This gear drives the turntable of a museum model and is also the slipping member of its safety clutch. It runs loose on an 8 mm brass stem, clamped between two cork washers, 16 mm outside and 8.2 inside, by a spring force of about 54 N. When the model is held, the gear stands still and the washers slip at 0.2 N m.

It meshes with an aluminium wheel of 70 teeth, module 1, 20° pressure angle, at 49 mm centre distance. From the lower cork's upper face as datum, the wheel's teeth reach from 1 to 7 mm up, and the upper cork must lie at 8 mm, since the spring's force depends on it. Normal speed is 9.4 rpm, eight hours a day. No grease may get near the cork. Five a year.

The centre distance leaves no choice of teeth: 2 × 49 − 70 = 28 at module 1. Because grease is ruled out, the gear is acetal, which runs dry on aluminium.

At slip, the teeth carry 0.2 N m / 14 mm = 14 N. Over the wheel's 6 mm width that is about 7 MPa at the root, little for acetal. The gear is 8 mm wide, so it overlaps the wheel by 1 mm on either side and puts the upper cork at its level. Plain flat ends give the corks almost their full ring, at 0.4 MPa.

The blank is turned and its bore reamed to 8.1 mm, free on the stem. The teeth are then hobbed on that bore so that they run true, and cut 0.1 mm thin for backlash.

The model, in build123d:

```python
"""Pinion."""

import math
from build123d import *

MODULE = 1
PINION_TEETH = 28
BACKLASH = 0.1
PINION_W = 8
PINION = [(MODULE * (PINION_TEETH + 2), PINION_W)], [(8.1, PINION_W)]
EDGE = 0.3


def polar(radius, angle):
    return radius * math.cos(math.radians(angle)), radius * math.sin(math.radians(angle))


def length_of(piece):
    return piece[0][-1][1]


def stepped(steps, bore=False):
    """Points (radius, z) of a stepped outside or bore, with a lead-in on every edge that stands out."""
    points, start, way = [], 0, -1 if bore else 1
    for k, step in enumerate(steps):
        d, end, edge = (*step, EDGE)[:3]
        before, after = (way * (d - steps[n][0]) / 2 if 0 <= n < len(steps) else 1 for n in (k - 1, k + 1))
        points += [(d / 2 - way * edge, start), (d / 2, start + edge)] if edge and before > 2 * EDGE else [(d / 2, start)]
        points += [(d / 2, end - edge), (d / 2 - way * edge, end)] if edge and after > 2 * EDGE else [(d / 2, end)]
        start = end
    return points


def half_section(piece):
    outside, bore = piece
    with BuildSketch(Plane.XZ) as section:
        Polygon(*stepped(outside), *(stepped(bore, True) if bore else [(0, 0), (0, length_of(piece))])[::-1], align=None)
    return section.sketch


def gear_outline(teeth):
    """Involute teeth of 20 degrees, one of them centred on +x."""
    pitch = MODULE * teeth / 2
    base, root, tip = pitch * math.cos(math.radians(20)), pitch - 1.25 * MODULE, pitch + MODULE
    roll = lambda r: math.tan(a := math.acos(min(base / r, 1))) - a
    half = lambda r: math.degrees((math.pi * MODULE / 2 - BACKLASH) / (2 * pitch) + roll(pitch) - roll(r))
    radii, step = (root, (root + tip) / 2, tip), 360 / teeth  # each flank is drawn as an arc through two points of the involute and one at the root, inside the base circle
    with BuildSketch() as outline:
        with BuildLine():
            for k in range(teeth):
                rising, falling = ([polar(r, k * step + side * half(r)) for r in radii] for side in (-1, 1))
                ThreePointArc(*rising)
                ThreePointArc(rising[-1], polar(tip, k * step), falling[-1])
                ThreePointArc(*falling[::-1])
                ThreePointArc(falling[0], polar(root, (k + 0.5) * step), polar(root, (k + 1) * step - half(root)))
        make_face()
    return outline.sketch


with BuildPart() as pinion:
    revolve(half_section(PINION), Axis.Z)
    extrude(gear_outline(PINION_TEETH), PINION_W, mode=Mode.INTERSECT)

result = pinion.part
```
